At one end of a four-cell AA holder, a contact joins two rows of cells in series. Measured from the cells' axes, which lie 14.6 mm apart, the plastic end wall runs up to a roof at 7.4 mm, 1.5 mm thick. On the middle line the roof has a slot 6 mm wide and 0.6 mm deep against the wall, and the wall's top edge, 1.4 mm thick and bevelled by 0.4 mm at its inner corner, is free from above. Below -4.1 mm the wall is relieved by 22 degrees behind each row. The cells go in from below, one of them pip first. Between the rows a 7 mm boss of the battery door passes under the contact, up to -5.7 mm. One row presses through a soldered spring 5.6 mm across, with up to 11 N; the current reaches 1.1 A. Without glue or screws, 50,000 a year.

A single strip of brass C260, 0.4 mm thick, carries 1.1 A easily, takes solder for the spring and bends without cracking; nickel plating keeps the contact faces clean. It is stamped, 22.6 mm wide, so that it lies behind both rows with room for the cells' scatter. A 5.8 mm tab goes up through the slot and is bent over the end wall at a radius of 0.4 mm, which holds the plate without a further part. Behind each row the lower edge is bent back by 22 degrees into the wall's relief. This ramp, 7 mm wide, leads the pip in from below, where a bare edge would catch it. Between the two ramps the plate ends at -3.5 mm, which leaves 2.2 mm over the door's boss.

The model, in FreeCAD:

```python
"""Bridge contact, as fitted, with its tab bent over the wall.

Its back lies on z = 0 against the end wall; z points to the cells, and y up from their axes. BAY_ROOF, CELL_Z and RAMP_Z are heights above the ground on which the product stands.
"""

import FreeCAD as App
import Part
from FreeCAD import Vector
from math import copysign

WALL = 1.5
BAY_ROOF = 24.3
CELL_Z = 16.9
CONTACT_X, CONTACT_T, END_CONTACT_W = 7.8, 0.4, 7
BRIDGE_W = 2 * CONTACT_X + END_CONTACT_W
RAMP_Z, RAMP_L, RAMP_ANGLE, RAMP_R, RAMP_RELIEF = 12.8, 2.7, 22, 0.6, 0.6  # each contact's lower end is bent back into the wall, and leads a cell's pip in
TAGS_W = 5.8
TAG_R = 0.4
CLINCH_L = 1.2  # the tab's straight end over the wall


def plan(x0, x1, y0, y1):
    """A level plate between limits, with its back on z = 0."""
    return Part.makeBox(x1 - x0, y1 - y0, CONTACT_T, Vector(x0, y0, 0))


CONTACT_TOP, CONTACT_KNEE = BAY_ROOF - CELL_Z, RAMP_Z - CELL_Z
TAG_BEND = CONTACT_TOP + WALL - TAG_R  # where the tab starts to bend over the wall
width = BRIDGE_W

plate = plan(-width / 2, width / 2, CONTACT_KNEE, CONTACT_TOP)
plate = plate.fuse(plan(-TAGS_W / 2, TAGS_W / 2, 0, TAG_BEND))
# a ramp for each row of cells; the door's boss slides between them
plate = plate.cut(plan(END_CONTACT_W - width / 2, width / 2 - END_CONTACT_W, CONTACT_KNEE, CONTACT_KNEE + RAMP_RELIEF))
plate = plate.removeSplitter()

bends = [(CONTACT_KNEE, RAMP_R, RAMP_ANGLE, RAMP_L), (TAG_BEND, TAG_R, -90, CLINCH_L)]
for y, radius, angle, long in bends:
    side = copysign(1, angle)
    centre, axis = Vector(0, y, -radius), Vector(side, 0, 0)
    along = App.Rotation(axis, abs(angle)).multVec(Vector(0, -side, 0))
    pieces = []
    for edge in [f for f in plate.Faces if abs(f.CenterOfMass.y - y) < 0.01]:
        pieces.append(edge.revolve(centre, axis, abs(angle)))
        end = edge.copy()
        end.rotate(centre, axis, abs(angle))
        pieces.append(end.extrude(along * long))
    plate = plate.fuse(pieces).removeSplitter()

result = plate
Part.show(result)
```
